A guide block loses its balls when it is slid off its rail. Something must hold each row in, yet stay clear of everything while the block runs.

Datum: the block's middle; x along the travel, y outward from the block's centre line, z up from the ball screw's axis.
- Ball row: centres at y 12, z −3; balls 2.381 mm across.
- Rail: a slot in the root of its ball groove, 0.8 mm high about z −3, reaching y 13.9. Only this slot is free beyond the balls.
- Plastic end caps: x 16.5 to 20.9 at both ends. Their seats will be moulded to suit this part.
- Nothing may stand out past x ±20.9.
- Fitted by hand over the filled row, without screws or tools.
- Load: the balls' weight and handling.
- Greased, indoors. 2,000 a year.

Between the balls, which reach y 13.19, and the end of the slot at 13.9 there is 0.7 mm. A 0.4 mm wire at y 13.5 fits there: 0.1 mm from the balls, and 0.2 mm from the slot's root, top and bottom.

It must spring over the second cap and then stay, so it is hard-drawn stainless 301, which also needs no coating.

The straight part is 39.6 mm long. Each end turns inward through 115 degrees at a centre-line radius of 0.8 mm, with a straight leg of 0.8. Turning past a right angle makes a hook that pulls itself into the cap. The outermost point is at x 20.8, 0.1 mm inside the cap's face.

Both hooks lie in one plane, so the wire is bent flat and fits either way round.

CAD program (CadQuery, mm):

```python
"""Ball retaining wire. Keeps a row of balls in its block while that is out of the rail; it hooks over both end caps.

The origin is the middle of the straight part's centre line, which lies at y 13.5, z -3 from the brief's datum.
"""

import math

import cadquery as cq

BLOCK_L = 33
CAP_T = 4.4
WIRE_D = 0.4
WIRE_BEND_R = 0.8
WIRE_BEND = 115
WIRE_LEG = 0.8
WIRE_ROOM = 0.1
WIRE_BEND_X = CAP_T - WIRE_ROOM - WIRE_D / 2 - WIRE_BEND_R  # from the block's end

reach = BLOCK_L / 2 + WIRE_BEND_X
lean = math.radians(WIRE_BEND - 90)
bend_x = reach + WIRE_BEND_R * math.cos(lean)
bend_y = -WIRE_BEND_R * (1 + math.sin(lean))
tip_x = bend_x - WIRE_LEG * math.sin(lean)
tip_y = bend_y - WIRE_LEG * math.cos(lean)

path = (
    cq.Workplane("XY")
    .moveTo(-tip_x, tip_y)
    .lineTo(-bend_x, bend_y)
    .tangentArcPoint((-reach, 0), relative=False)
    .lineTo(reach, 0)
    .tangentArcPoint((bend_x, bend_y), relative=False)
    .lineTo(tip_x, tip_y)
)
tip = cq.Plane(
    origin=(-tip_x, tip_y, 0),
    xDir=(0, 0, 1),
    normal=(-math.sin(lean), math.cos(lean), 0),
)
wire = cq.Workplane(tip).circle(WIRE_D / 2).sweep(path)

result = wire
```
